- A doubler for the top wall of a gantry's beam, one over each column. The beam carries its loads without it; it is a reserve, and no share of the load is counted on it.
- Datum: the beam's centre line above the column; x along the beam, y to the back.
- The wall is 7.9 mm thick, with six M8 threads at y = 52 and x = ±73, ±113 and ±219.
- Room: the wall is flat as far as y = 85. In front, a lane for switch cams ends at y = -40.  Along the beam, a bracket stands 321 mm to one side and the beam ends 290 mm to the other.
- Needed: 120 a year, for a workshop with coolant mist.

Since no load is counted on it, this should be the cheapest piece that does the job: a length of S235 flat bar, 57.15 × 9.525 mm, sawn to 550 mm and drilled. Nothing on it needs milling.

The bar is a little thicker than the wall it lies on, so it more than doubles the steel there. At 57 mm wide it reaches from y = 23 to 81, on the flat and short of the tube's rounded corner, so it beds fully. At 550 mm it ends 15 mm before the beam's end and 46 mm before the bracket, with 56 mm of bar beyond the last holes.

The six holes are 9 mm for M8, which leaves 0.5 mm all round for the drilling of bar and beam. Paint protects it.

CAD program (CadQuery, mm):

```python
"""Top strap. The origin is the middle of its underside, which lies on the beam's top wall at x = 0, y = 52 from the brief's datum; z points up."""

import cadquery as cq


def grid(xs, ys):
    return [(x, y) for x in xs for y in ys]


CLEAR = {4: 4.5, 5: 5.5, 6: 6.6, 8: 9, 10: 11, 12: 12.5, 16: 17.5}
STRAP_L = 550
STRAP_W = 57.15
STRAP_T = 9.525
STRAP_SCREWS = grid((-219, -113, -73, 73, 113, 219), (0,))


result = (
    cq.Workplane("XY")
    .box(STRAP_L, STRAP_W, STRAP_T, centered=(True, True, False))
    .faces(">Z")
    .workplane(origin=(0, 0, STRAP_T))
    .pushPoints(STRAP_SCREWS)
    .hole(CLEAR[8])
)
```
